Pin for the folding joint of a drone arm; 400 a year.

Take the top face of the fixed clevis as z = 0. The clevis is 46 mm high and bored 10 mm from the top to mid-height, 8 mm from there down. In its 28.1 mm slot, centred in the height, turns a tongue with two flanged bronze bushes, 28 mm over the flanges, bore 8.02 mm. Disc springs lie under the clevis, bore 8.2 mm, 3 mm high at 1 kN. A 10 mm washer and an M5 screw hold them to the pin.

The spring force has to press the tongue down onto the lower ear, so that the arm has no end play and stays where it is put when folded. In flight up to 62 N m of bending crosses the joint. Assume the pin may have to carry all of it. Rain and grit get in.

If the pin takes the 62 N m alone, the ears, 37 mm apart, each push with 1.7 kN. At the bush, 10.5 mm in from the ear's middle, that bends the 8 mm shank to 1.7 kN x 10.5 mm / 50 mm³, about 350 MPa. Stainless 420 hardened to 45 HRC carries that, resists rain and wears well in bronze. I turn it, harden it, then grind shank and neck. No wheel can grind a sharp corner between shank and shoulder, and the radius left there would hold the shoulder off the bush, whose bore is only 0.035 mm larger than the shank. The shank therefore has an undercut at the shoulder, 1.5 mm wide and 0.2 mm deep, where the wheel runs out. The bending there is 1.7 kN x 6 mm / 43 mm³, about 240 MPa. The 0.2 mm radii in its corners can double that locally, to about 480 MPa. That is more than at the bush, but steel of 45 HRC yields only above 1,000 MPa.

The pin is stepped. A 10 mm neck, 9.5 mm long, ends in a shoulder that lands on the upper bush's flange. The 13 mm head therefore stays 0.5 mm clear of the clevis, and the springs' whole pull goes into the tongue.

Below the head the pin is 49.5 mm long, which ends it level with the compressed springs. The washer then bottoms on the pin, and the screw can be tightened fully without changing the spring force. The M5 thread is 12 mm deep and ends about level with the lower ear's inner face.

With a plain round head, the pin would turn while that screw is tightened. Friction at the shoulder and the springs holds it to only 0.15 x 1 kN x 2 x 4.5 mm, about 1.4 N m, and the screw needs about 4 N m. The head therefore has two flats, 11 mm across, for a spanner; I mill them before the pin is hardened.

The part in build123d (millimetres):

```python
"""Hinge pin. z = 0 is the underside of its head, 0.5 above the clevis's top face."""

import functools
import math
from build123d import *

PITCH = {3: 0.5, 4: 0.7, 5: 0.8, 6: 1.0}
LEAD_IN = 0.5
KNUCKLE_H = 46
PIN_D = 8
TONGUE_H = 26
BUSH_FLANGE_T = 1
PIN_HEAD_D, PIN_HEAD_T, PIN_NECK_D, PIN_LIFT = 13, 2, 10, 0.5
PIN_HEAD_AF = 11  # across two flats, by which a spanner holds the pin
UNDERCUT_W, UNDERCUT_T = 1.5, 0.2  # width; depth, which is also the radius in its corners
DISC_SPRINGS = (8.2, 16, 3)  # bore, outside, fitted height of three in series


def tan(degrees):
    return math.tan(math.radians(degrees))


def facing(point, way):
    """The place of a screw, nut or hole whose own z points along way."""
    return Plane(origin=point, z_dir=way).location


def outline(points, radius=0):
    """A polygon with rounded corners; a point may carry a radius of its own as a third number."""
    with BuildSketch(mode=Mode.PRIVATE) as shape:
        with BuildLine():
            Polyline([p[:2] for p in points], close=True)
        make_face()
        for p in points:
            if r := p[2] if len(p) > 2 else radius:
                fillet(shape.vertices().sort_by_distance((*p[:2], 0))[0], r)
    face = shape.sketch.face()
    return face if face.normal_at().Z > 0 else -face


def turned(profile):
    """A solid of revolution about z from (radius, z) points."""
    with BuildPart(mode=Mode.PRIVATE) as part:
        revolve(Plane.XZ * outline(profile), Axis.Z)
    return part.part


def blind_thread(places, d, depth):
    """A tapped hole, with its tap drill going on for two pitches and ending in a point."""
    core, end = (d - PITCH[d]) / 2, depth + 2 * PITCH[d]
    hole = turned([(0, 0), (d / 2, 0), (d / 2, -depth), (core, -depth), (core, -end), (0, -end - core * tan(31))])
    with Locations(*places):
        add(hole, mode=Mode.SUBTRACT)


HINGE_PIN_L, HINGE_NECK_L, HINGE_THREAD = PIN_LIFT + KNUCKLE_H + DISC_SPRINGS[2], PIN_LIFT + (KNUCKLE_H - TONGUE_H) / 2 - BUSH_FLANGE_T, 12
HINGE_PIN_R, PIN_NECK_R = (PIN_D - 0.015) / 2, (PIN_NECK_D - 0.015) / 2
# The grinding wheel runs out in the undercut, so that the shoulder lies flat on the bush
HINGE_PIN_UNDERCUT = [(HINGE_PIN_R, -HINGE_NECK_L - UNDERCUT_W), (HINGE_PIN_R - UNDERCUT_T, UNDERCUT_T - HINGE_NECK_L - UNDERCUT_W, UNDERCUT_T), (HINGE_PIN_R - UNDERCUT_T, -HINGE_NECK_L, UNDERCUT_T)]
HINGE_PIN_SHANK = [(HINGE_PIN_R - LEAD_IN, -HINGE_PIN_L), (HINGE_PIN_R, LEAD_IN - HINGE_PIN_L), *HINGE_PIN_UNDERCUT, (PIN_NECK_R, -HINGE_NECK_L), (PIN_NECK_R, 0), (PIN_HEAD_D / 2, 0)]
HINGE_PIN_HEAD = [(PIN_HEAD_D / 2 - LEAD_IN, PIN_HEAD_T), (PIN_HEAD_D / 2, PIN_HEAD_T - LEAD_IN)]


@functools.cache
def make_hinge_pin():
    with BuildPart() as pin:
        add(turned([(0, -HINGE_PIN_L), *HINGE_PIN_SHANK, *reversed(HINGE_PIN_HEAD), (0, PIN_HEAD_T)]))
        Box(PIN_HEAD_D + 2, PIN_HEAD_AF, 3 * HINGE_PIN_L, mode=Mode.INTERSECT)  # the flats; the neck is thinner and stays round
        blind_thread([facing((0, 0, -HINGE_PIN_L), (0, 0, -1))], 5, HINGE_THREAD)
    return pin.part


result = make_hinge_pin()
```
